The middle arm of a demolition robot is a long box that carries the outer arm and its tool. Design its left-hand wall.

Datum: elbow pivot at (0, 0), outer pivot at (800, 0), y toward the arm's back.
- The box starts at x = 62 with an end wall; thick cheeks welded outside carry the elbow, and reach to x = 408.
- The top plate's outer face lies at y = 48 as far as x = 566, then slopes down to rest on the outer boss. The bottom plate's outer face lies at y = −26. Both are 5 mm thick and 76 mm wide, between the walls.
- The outer boss is 52 mm across and passes through the wall. A fork turns close outside it.
- With the rated tool at full reach the whole box bends with at most 1.66 kNm at x = 408. It twists when the tool is pushed sideways.
- 150 a year, outdoors.

Weight out here loads every joint behind it, so the wall should be thin and let the box do the work. At x = 408 a 5 mm wall makes a section of 86 × 74 mm with a modulus of 33,600 mm³, and 1.66 kNm gives 49 MPa. That leaves ample room for shocks in S355.

The plate is laser-cut flat. Its edges lie level with the top and bottom plates along the straight part, so the corner welds run along one line. Toward the tip a 200 mm radius brings the upper edge down, and a hollow of 60 mm radius blends the lower edge into the nose.

The nose has a 36 mm radius, 10 mm more than the boss. The boss hole is 52.4 mm, with a bevel 3 mm deep on the outer face, so the weld can be dressed flush under the fork. The plate is too long to tumble; its edges are brushed to a 0.3 mm break.

The model, in CadQuery:

```python
"""Arm 2 side left."""

import math
import cadquery as cq

BIG_BOSS = 52
WELD_GAP = 0.2
WELD_BEVEL = 0.6
EDGE_BREAK = 0.3  # on the cut edges of the large plates that a hand meets; they are too long to tumble, and are brushed
ARM2 = 800
ARM2_T = 5
ARM2_TOP, ARM2_BOTTOM, ARM2_BOX, ARM2_NOSE = 48, -26, 62, 36


def outline(*circles):
    """A wire that runs round circles (x, y, r) on their common tangents: left round r > 0, right round r < 0.

    The first circle is a corner, with r = 0.
    """
    runs = []
    for (x0, y0, r0), (x1, y1, r1) in zip(circles, circles[1:] + circles[:1]):
        turn = math.atan2(y1 - y0, x1 - x0) - math.asin((r1 - r0) / math.hypot(x1 - x0, y1 - y0))
        out_x, out_y = math.sin(turn), -math.cos(turn)
        runs.append(((x0 + out_x * r0, y0 + out_y * r0), (x1 + out_x * r1, y1 + out_y * r1)))
    wire = cq.Workplane("XY").moveTo(*runs[0][0])
    for (_, b), (c, _) in zip(runs, runs[1:]):
        wire = wire.lineTo(*b)
        if math.dist(b, c) > 1e-6:
            wire = wire.tangentArcPoint(c, relative=False)
    return wire.close()


def make_arm_2_side_left():
    side = (
        outline(
            (ARM2_BOX, ARM2_BOTTOM, 0),
            (ARM2 - 70, ARM2_BOTTOM - 60, -60),
            (ARM2, 0, ARM2_NOSE),
            (560, ARM2_TOP - 200, 200),
            (ARM2_BOX, ARM2_TOP, 0),
        )
        .extrude(ARM2_T / 2, both=True)
        .faces("|Z")
        .edges()
        .chamfer(EDGE_BREAK)
    )
    # the hole for the boss, with its weld groove
    hole_d = BIG_BOSS + 2 * WELD_GAP
    return (
        side.faces("<Z")
        .workplane(origin=(ARM2, 0, 0))
        .cskHole(hole_d, hole_d + 2 * WELD_BEVEL * ARM2_T, 90)
    )


result = make_arm_2_side_left()
```
